We need a lid for the top of a hollow nose in the front wall of a driverless truck's body. The wall is 6 mm structural steel, and its top edge is level. Measured from the centre line and the nose's front face, the outside runs straight to 92 mm each side, then back at 45° to 135 mm out and 43 mm back. There it meets the flat wall, whose inner face is 49 mm back.

Three lines pass up through the lid: a thin measuring wire on the centre line, 25 mm back, and two 5 mm cables, 59.7 mm to each side and 26 mm back. The cables slide a little, in rubber grommets for 14 mm holes. The lid carries no load beyond a hand leaning on it, but it should tie the nose's flanks together. 100 a year, painted with the body.

This is a flat closing plate, so I laser cut it from the wall's own 6 mm gauge in S235 and weld it on top. Equal thickness makes an easy fillet, and the welded plate ties both flanks.

The outline is a trapezium, 180 mm wide in front, 274 mm behind and 47 mm deep. Its front edge lies 2 mm inside the wall's outer face, and its slanted edges nearly 3 mm. That leaves a step of wall for the weld to sit on, so no bead stands proud of the nose. The rear edge ends level with the wall's inner face.

All three holes are 14 mm. The outer two take the grommets, which keep the sliding cables off cut steel. The middle one leaves the wire ample room, so it needs no accurate alignment.

CAD program (FreeCAD, mm):

```python
"""Nose lid.

x = 0 is the centre line and +y points back; the nose's front face is at y = 107, and the wall's top edge at z = 967.
"""

import FreeCAD as App
import Part
from FreeCAD import Vector

SHIM_T = 2
WALL_Y = 150
WALL_T = 6
WALL_TOP = 967
WALL_IN = WALL_Y + WALL_T
NOSE_Y, NOSE_HALF = 107, 92
NOSE_ROOT = NOSE_HALF + WALL_Y - NOSE_Y
WIRE_Y, LID_HOLE = 132, 14
CHAIN_X = 95
SHEAVE_Y = 93
SHEAVE_BEARING_W = 30
HANGER_T = 8
HANGER_PLAY = 0.3
HANGER_X = SHEAVE_BEARING_W / 2 + SHIM_T + HANGER_PLAY + HANGER_T / 2
PULLEY_FLOOR = 75
PULLEY_W = 16
LEAD_D = 5
LEAD_R = (PULLEY_FLOOR + LEAD_D) / 2
PULLEY_X = CHAIN_X - HANGER_X - HANGER_T / 2 - SHIM_T - PULLEY_W / 2
SIDES = (1, -1)


def mirrored(points):
    """The outline whose right half is given."""
    return [*points, *[(-x, y) for x, y in reversed(points)]]


points = mirrored([(NOSE_HALF - 2, NOSE_Y + 2), (NOSE_ROOT + 2, WALL_IN)])
corners = [Vector(x, y, WALL_TOP) for x, y in points]
lid = Part.Face(Part.makePolygon([*corners, corners[0]])).extrude(Vector(0, 0, WALL_T))

for x, y in [(0, WIRE_Y), *[(s * PULLEY_X, SHEAVE_Y + LEAD_R) for s in SIDES]]:
    lid = lid.cut(Part.makeCylinder(LID_HOLE / 2, WALL_T + 2, Vector(x, y, WALL_TOP - 1)))

result = lid
Part.show(result)
```
